Supply and load neutral cables meet at one terminal on the back wall of a meter box, 20,000 a year. One comes straight from above, the other from below.

Datum: an M6 stud on the wall, 10.4 mm high.
- Two pegs, 6 across and 0.9 high, stand 20 above and below the stud.
- A wire seat leaves room to 18.7 on the left, the side wall to 18.4 on the right. The wall's fold has an inner radius of 1.6.
- Cables: 4.7 to 17.3 across, laid in from the front; 200 A.
- Each is pressed by an M12 screw at 31 N m, in a sliding cap 25 long, 18 wide and 15 thick. Wings on the cap's rear half make it 22.5 wide.
- The caps must not fall out when loose.
- A thin lead with an M4 ring joins at the front.
- The terminal bonds neutral to the box.

Both cables lie on one line, so a single open channel serves them. It is extruded in 6061-T6, sawn, drilled, tapped and tinned.

The channel is 18 wide, with hooks over the caps' wings. The length of 79 is two caps, 25 of travel and two staked ends of 2. A cap slides to the middle to let its cable in; the staked hook ends keep it from falling out.

A screw presses with 31 / (0.2 x 0.012) = 13 kN, half on each wall. Behind the hooks the wall is 6.5 thick. Over a cap's 25 length, a lever of 4.5 gives 165 MPa in bending plus 40 in tension: 205, against a yield of about 275.

The stud's nut sits in a 15 counterbore, below the 11 floor. Two blind holes fit the pegs, which take the torque: 31 / 0.04 = 775 N each.

At 36 wide it fits between seat and wall, and lower edges rounded at 4 clear the fold. An M4 thread in the left wall's flat top takes the lead.

The model, in OpenSCAD:

```openscad
// Neutral lug.

$fn = 96;
eps = 0.01;

M6_CLEAR = 6.6;
LINK_T = 4;
LUG_W = 36;
BEAD_H = 2;
LUG_FLOOR = 11;
CHANNEL = 18;
CRADLE = 1;
CRADLE_R = 7;
LID_W = 18;
LID_L = 25;
LID_T = 15;
HOOK = 2.25;
LID_PLAY = 0.25;
LID_TRAVEL = 25;
LID_Z = LUG_FLOOR + CHANNEL;
LUG_H = LID_Z + LID_T + BEAD_H;
STAKE_L = 2;
STAKE_H = 1;
TWIN_L = 2 * (STAKE_L + LID_L) + LID_TRAVEL;
TWIN_R = 1;
TWIN_SEAT = 3;
TWIN_BORE = 15;
TWIN_LEAD = [-14.75, -20];
PEGS = [[0, -20], [0, 20]];
PEG_HOLE = [6.2, 1.5];
LEAD_TAP = 8;

// Centred on x, standing on y = 0.
module rounded_rect(w, h, r) {
    translate([-w / 2 + r, r])
        offset(r = r)
            square([w - 2 * r, h - 2 * r]);
}

// An open channel, with a cradle that centres a thin cable, and grooves under hooks for the sliding cap.
module lug_section(top_r) {
    mouth = LID_W + 2 * LID_PLAY;
    difference() {
        hull()
            for (side = [-1, 1]) {
                translate([side * (LUG_W / 2 - LINK_T), LINK_T])
                    circle(LINK_T);  // it clears the fold of the box's wall
                translate([side * (LUG_W / 2 - top_r), LUG_H - top_r])
                    circle(top_r);
            }
        translate([0, LUG_FLOOR])
            rounded_rect(CHANNEL, LUG_H, 2.5);
        translate([0, LUG_FLOOR - CRADLE + CRADLE_R])
            circle(CRADLE_R);
        translate([0, LID_Z - 2 * LID_PLAY]) {
            rounded_rect(LID_W + 2 * (HOOK + LID_PLAY), LID_T / 2 + 2 * LID_PLAY, 0.4);
            translate([-mouth / 2, 0])
                square([mouth, LUG_H]);
        }
        // rounded lips of the mouth
        difference() {
            translate([-mouth / 2 - top_r, LUG_H - top_r])
                square([mouth + 2 * top_r, top_r + eps]);
            for (side = [-1, 1])
                translate([side * (mouth / 2 + top_r), LUG_H - top_r])
                    circle(top_r);
        }
    }
}

// Places its children at the inner corner of each of the four hook ends.
module hook_ends(z) {
    for (mx = [0, 1], my = [0, 1])
        mirror([mx, 0, 0])
            mirror([0, my, 0])
                translate([LID_W / 2 + LID_PLAY, TWIN_L / 2 - STAKE_L, LID_Z + LID_T / 2 + z])
                    children();
}

staked = true;

difference() {
    union() {
        difference() {
            rotate([90, 0, 0])
                linear_extrude(TWIN_L, center = true)
                    lug_section(TWIN_R);
            if (staked)
                hook_ends(STAKE_H)
                    translate([-eps, 0, 0])
                        cube([HOOK + eps, STAKE_L + eps, STAKE_H]);
        }
        // the hooks' ends keep the caps from falling down the gutter; each slides to the middle to let its cable in
        if (staked)
            hook_ends(-STAKE_H)
                cube([HOOK + eps, STAKE_L, STAKE_H + eps]);
    }

    translate([0, 0, -eps])
        cylinder(d = M6_CLEAR, h = LUG_FLOOR);
    translate([0, 0, TWIN_SEAT])
        cylinder(d = TWIN_BORE, h = LUG_H);

    for (p = PEGS)
        translate([p[0], p[1], -eps])
            cylinder(d = PEG_HOLE[0], h = PEG_HOLE[1] + eps);

    translate([TWIN_LEAD[0], TWIN_LEAD[1], LUG_H]) {
        translate([0, 0, -LEAD_TAP])
            cylinder(r = 2, h = LEAD_TAP + eps);
        translate([0, 0, -LEAD_TAP - 1.5])
            cylinder(d = 3.3, h = LEAD_TAP + 1.5 + eps);
    }
}
```
